- Top of a small tracked classroom robot. It ties the two sides together and carries 5 kg (50 N) of pupils' equipment on M3 screws.
- Datum: the middle of the top, x across, y to the rear.
- Side plates: their tabs support it from below, from x = ±58 outward. M3 screws at x = ±68, y = ±33 and ±64. The tabs also let M3 payload screws through at x = ±63, y = ±40 and ±56.5.
- Standard servo let in at y = 8.5: body 40 × 20, holes 48 × 10 apart.
- Micro servo at y = -77: body 23 × 12, holes 28 apart.
- Two lamps with M12 shanks and 16 mm bezels, 59 apart at the front, about 12 mm below the underside, aimed 10° above level.
- Leads must pass through it.
- The tracks run past at x = ±87.
- Indoor use, handled daily; 2,000 a year.

The payload sets the thickness. Across the 116 mm between the tabs, 50 N in the middle gives 1,450 N mm. If only 100 mm of the deck's length works, 2 mm sheet sees 22 MPa and sags 0.35 mm.

I cut it by laser from aluminium 5052-H32, which bends well, and anodise it. At 2,000 a year the many holes need no press tool. The flat top is 200 × 154 mm with 10 mm corners.

The lamps need an upright face, so the front edge carries a 102 mm wide flange, bent down by 80° at a 2 mm radius. That aims them 10° up and saves a bracket with its screws. Their holes are 12.3 mm.

The servo windows are 40.5 × 21 and 24 × 13 mm, with slots for the ears' screws. M3 clearance holes of 3.4 mm, 2.5 mm pilot holes and slots cover the rest. Round holes of 8 to 15 mm pass the leads.

The model, in CadQuery:

```python
"""Deck. Underside at z = 0."""

import math
import cadquery as cq

SHEET = 2
BEND_R = 2
M3_CLEAR = 3.4
DECK_L, DECK_W, DECK_CORNER = 200, 154, 10
DECK_SCREW_X, DECK_SCREW_YS = 68, (-64, -33, 33, 64)
FLANGE_W, FLANGE_L, FLANGE_CORNER, FLANGE_ANGLE = 102, 26, 10, 80
FLANGE_NECK = 1  # flat between the deck's edge and the bend
LAMP_X, LAMP_DROP, LAMP_HOLE = 29.5, 10.5, 12.3
SERVO_Y, SERVO_WINDOW, SERVO_EARS, SERVO_EAR_D = 8.5, (40.5, 21), (48, 10), 4  # standard servo
MICRO_Y, MICRO_WINDOW, MICRO_EARS, MICRO_EAR_D = -77, (24, 13), 28, 2.5  # micro servo
CABLE_HOLES = [(43, 0, 15), (0, 76, 14), (31, -73, 8), (36.5, -48, 8)]  # x either side, y, diameter
DECK_TAB_QUADS = [(63, 40), (63, 56.5)]  # these lie over the side plates' tabs
DECK_M3_QUADS = [(68, 10), *DECK_TAB_QUADS, (48.5, 40), (48.5, 56.5), (43.5, 33), (43.5, 63.5), (66, 90)]  # in all four quarters
DECK_M3_PAIRS = [(41, -80), (41, -16), (0, 27), (0, 53), (0, 63), (7, 58)]  # x either side, y
DECK_PILOT_D = 2.5
DECK_PILOT_PAIRS = [(3.3, 36), (10.3, 36), (17.3, 36), (10.3, 28.8), (10.3, 43.2), (0, 43.2), (20.5, -64), (20.5, -15.7)]
DECK_PILOTS = [(-26, -64), (-19, -50.5), (-19, -22.6), (-26, -15.7), (11, -39), (24, -59), (23.5, -38), (23.5, -31), (23.5, -22.6)]
DECK_SLOTS = [  # from, to, width; x either side
    ((-40, -90), (40, -90), 4), ((-40, 90), (40, 90), 4), ((-13.5, -46.5), (13.5, -46.5), 3),
    ((58, -10), (58, 10), 3), ((33, 22), (33, 43), 3), ((52.5, -88), (64, -76), 3), ((52.5, 88), (64, 76), 3)]


def either_side(x, y):
    return [(x, y), (-x, y)] if x else [(0, y)]


def plate(width, length, corner, y=0):
    """A rounded plate, one sheet thick, centred at y."""
    return (
        cq.Workplane(origin=(0, y, 0))
        .box(width, length, SHEET, centered=(True, True, False))
        .edges("|Z")
        .fillet(corner)
    )


def round_holes(points, diameter):
    return cq.Workplane().pushPoints(points).circle(diameter / 2).extrude(SHEET)


def deck_flat():
    """The flat of the deck with its holes, up to the flange's bend."""
    neck = cq.Workplane(origin=(0, -DECK_L / 2, 0)).box(
        FLANGE_W, 2 * FLANGE_NECK, SHEET, centered=(True, True, False))
    flat = plate(DECK_W, DECK_L, DECK_CORNER).union(neck)

    servo_ears = (
        cq.Workplane(origin=(0, SERVO_Y, 0))
        .rarray(1, SERVO_EARS[1], 1, 2)
        .slot2D(SERVO_EARS[0] + SERVO_EAR_D, SERVO_EAR_D)
        .extrude(SHEET)
    )
    flat = flat.cut(plate(*SERVO_WINDOW, 1, SERVO_Y)).cut(servo_ears)

    micro_ears = (
        cq.Workplane(origin=(0, MICRO_Y, 0))
        .slot2D(MICRO_EARS + MICRO_EAR_D, MICRO_EAR_D)
        .extrude(SHEET)
    )
    flat = flat.cut(plate(*MICRO_WINDOW, 1, MICRO_Y)).cut(micro_ears)

    for x, y, d in CABLE_HOLES:
        flat = flat.cut(round_holes(either_side(x, y), d))

    quads = [(x, way * y) for x, y in DECK_M3_QUADS for way in (1, -1)]
    screws = [(DECK_SCREW_X, y) for y in DECK_SCREW_YS]
    flat = flat.cut(round_holes([p for at in quads + DECK_M3_PAIRS + screws for p in either_side(*at)], M3_CLEAR))
    flat = flat.cut(round_holes([p for at in DECK_PILOT_PAIRS for p in either_side(*at)] + DECK_PILOTS, DECK_PILOT_D))

    for a, b, width in DECK_SLOTS:
        for way in (1, -1) if a[0] + b[0] else (1,):
            angle = math.degrees(math.atan2(b[1] - a[1], way * (b[0] - a[0])))
            slot = (
                cq.Workplane(origin=(way * (a[0] + b[0]) / 2, (a[1] + b[1]) / 2, 0))
                .slot2D(math.dist(a, b) + width, width, angle)
                .extrude(SHEET)
            )
            flat = flat.cut(slot)
    return flat


def flange_flat():
    """The lamp flange beyond its bend; it hangs toward -y."""
    return (
        cq.Workplane(origin=(0, -FLANGE_L / 2, 0))
        .box(FLANGE_W, FLANGE_L, SHEET, centered=(True, True, False))
        .edges("|Z and <Y")
        .fillet(FLANGE_CORNER)
        .cut(round_holes(either_side(LAMP_X, -LAMP_DROP), LAMP_HOLE))
    )


FLANGE_ROOT = -DECK_L / 2 - FLANGE_NECK
FLANGE_BACK = cq.Location((0, FLANGE_ROOT, -BEND_R), (1, 0, 0), FLANGE_ANGLE) * cq.Location((0, 0, BEND_R))

bend = (
    cq.Workplane("XZ", origin=(0, FLANGE_ROOT, 0))
    .center(0, SHEET / 2)
    .rect(FLANGE_W, SHEET)
    .revolve(FLANGE_ANGLE, (0, -BEND_R - SHEET / 2, 0), (1, -BEND_R - SHEET / 2, 0))
)
flange = cq.Workplane(obj=flange_flat().val().moved(FLANGE_BACK))

result = deck_flat().union(bend).union(flange)
```
